A vacuum hose with a 1/8 NPT female end has to connect to the back of a moving hollow rod. Your part is the connection, 2,000 a year, fitted for good.

Zero is the rod's end face. The rod is 15.92 mm in diameter, with two spanner flats, 14 mm across, on its last 7 mm. Inside it are a 12 mm seat 6.5 mm deep, M10 × 1 from there to 21 mm, and a 6 mm bore running right through to the far end, which is open when your part goes in.

Later a 16 mm bushing with a rubber lip seal is pushed over your part onto the rod, so nothing may stand outside the rod's diameter or cut the lip.

Outside air must not leak in at 0.6 bar of vacuum, and the passage must be at least 3 mm. People may lean on the hose end with 250 N sideways.

With no room for a hexagon outside, the tool has to come from within. A 5 mm hexagon socket in the stud's inner end takes a long key through the rod's 6 mm bore, while a spanner holds the rod by its flats. High-strength thread lock and 14 N m keep the part in place when the hose is unscrewed.

From the rod's face a 1 mm collar matches the rod, and a cone falls to 12 mm over the next 2.5 mm. It leads the lip seal onto the rod. Then come an 8.8 mm neck and 7.5 mm of 1/8 NPT thread, 13 mm in all. PTFE tape on this thread keeps air out at the hose.

The collar's rim at the rod's face stands 0.96 mm proud of the rod's flats, and a sharp edge there could nick the lip. So it is rounded to 0.3 mm.

The stud has an 11.96 mm pilot with an O-ring groove against outside air, then a relief and M10 × 1. The hole is 3.2 mm.

At the neck, with the hand on the hose end 25 mm beyond the tip, 250 N × 34.5 mm on 66 mm³ gives 131 MPa. Drawn bar of free-cutting steel 11SMnPb30 yields at about 375 MPa, so it is strong enough, and cheap to turn. It is blackened after the socket is broached.

The part in FreeCAD (millimetres):

```python
"""Tail adapter."""

import math
import FreeCAD as App
import Part
from FreeCAD import Vector

ROD_D = 16
RUN_FIT, SLIP_FIT = 0.08, 0.04  # taken off the shaft: the first where the bushing runs, the second in the rod's seat
EDGE = 0.3  # broken edges
NPT_D = 10.29
NPT_TIP_D = 9.99
NPT_TAPER = 1 / 16
GLAND_DEPTH = 1.15
GLAND_W = 2.1
PILOT_D = 12
PILOT_L = 6
PILOT_RING_AT = 3.3
STUD_D, STUD_PITCH, STUD_THREAD, RELIEF_D, RELIEF_L = 10, 1, 11, 8.5, 2  # M10 x 1
STUD_L = STUD_THREAD + RELIEF_L + PILOT_L
ADAPTER_KEY = 5
KEY_OVER, CHIP_ROOM = 0.1, 2  # by so much a socket's pilot hole is wider and deeper
COLLAR_T, CONE_L, CONE_D, ADAPTER_L, ADAPTER_HOLE, ADAPTER_SINK = 1, 2.5, 12, 13, 3.2, 4.6
NPT_L, NPT_CHAMFER = 7.5, 0.8
NPT_ROOT = 8.8  # thread relief between the cone and the NPT thread

ORIGIN, AXIS = Vector(0, 0, 0), Vector(0, 0, 1)


def section(*points):
    """The half section (radius, z) of a round shape, to be revolved about z."""
    corners = [Vector(x, 0, z) for x, z in points]
    return Part.Face(Part.makePolygon(corners + corners[:1]))


def band(d1, d2, z, width):
    """The section of a groove or ring between two diameters, from z upward."""
    return section((d1 / 2, z), (d2 / 2, z), (d2 / 2, z + width), (d1 / 2, z + width))


def cone_length(d1, d2, angle):
    """The length of a cone from d1 down to d2, whose side leans by angle."""
    return (d1 - d2) / 2 / math.tan(math.radians(angle))


def gland(d, z):
    """The groove for a static O-ring in a shaft of diameter d, centred on z."""
    return band(d - 2 * GLAND_DEPTH, d, z - GLAND_W / 2, GLAND_W)


def stud():
    """Outline of the thread, relief and pilot that reach from z = 0 down into a rod."""
    pilot, tip = (PILOT_D - SLIP_FIT) / 2, 0.7 * STUD_PITCH
    return [(STUD_D / 2 - tip, -STUD_L), (STUD_D / 2, tip - STUD_L), (STUD_D / 2, STUD_THREAD - STUD_L), (RELIEF_D / 2, STUD_THREAD - STUD_L),
            (RELIEF_D / 2, -PILOT_L), (pilot - EDGE, -PILOT_L), (pilot, EDGE - PILOT_L)]


def key_socket(af):
    """The room of a hexagon socket and its pilot hole, from z = 0 upward."""
    pilot, depth = af + KEY_OVER, af + CHIP_ROOM
    corner = af / math.sqrt(3)
    hexagon = [Vector(corner * math.cos(math.radians(a)), corner * math.sin(math.radians(a)), 0) for a in range(0, 360, 60)]
    drilled = section((0, 0), (pilot / 2, 0), (pilot / 2, depth), (0, depth + cone_length(pilot, 0, 70))).revolve(ORIGIN, AXIS, 360)
    return Part.Face(Part.makePolygon(hexagon + hexagon[:1])).extrude(Vector(0, 0, af)).fuse(drilled)


def pipe_thread():
    """The crest of the adapter's thread as (diameter, distance from the tip): a chamfer, the taper, then the pipe's own diameter."""
    start = NPT_TIP_D + NPT_TAPER * NPT_CHAMFER
    return [(start - 2 * NPT_CHAMFER, 0), (start, NPT_CHAMFER), (NPT_D, (NPT_D - NPT_TIP_D) / NPT_TAPER), (NPT_D, NPT_L)]


r, neck = (ROD_D - RUN_FIT) / 2, NPT_ROOT / 2
body = section(
    (0, -STUD_L), *stud(), ((PILOT_D - SLIP_FIT) / 2, 0), (r, 0), (r, COLLAR_T), (CONE_D / 2, COLLAR_T + CONE_L), (neck, COLLAR_T + CONE_L),
    (neck, ADAPTER_L - NPT_L), *[(d / 2, ADAPTER_L - back) for d, back in reversed(pipe_thread())], (0, ADAPTER_L),
).revolve(ORIGIN, AXIS, 360)

rim = [e for e in body.Edges
       if isinstance(e.Curve, Part.Circle) and abs(e.Curve.Radius - r) < 1e-6 and abs(e.Curve.Center.z) < 1e-6]
body = body.makeFillet(EDGE, rim)  # the collar's rim, proud of the rod's flats, must not nick the lip seal
body = body.cut(gland(PILOT_D, -PILOT_RING_AT).revolve(ORIGIN, AXIS, 360))

sink = cone_length(ADAPTER_SINK, ADAPTER_HOLE, 45)
body = body.cut(Part.makeCylinder(ADAPTER_HOLE / 2, STUD_L + ADAPTER_L, Vector(0, 0, -STUD_L)))
body = body.cut(Part.makeCone(ADAPTER_HOLE / 2, ADAPTER_SINK / 2, sink, Vector(0, 0, ADAPTER_L - sink)))
body = body.cut(key_socket(ADAPTER_KEY).translated(Vector(0, 0, -STUD_L)))

result = body.removeSplitter()
Part.show(result)
```
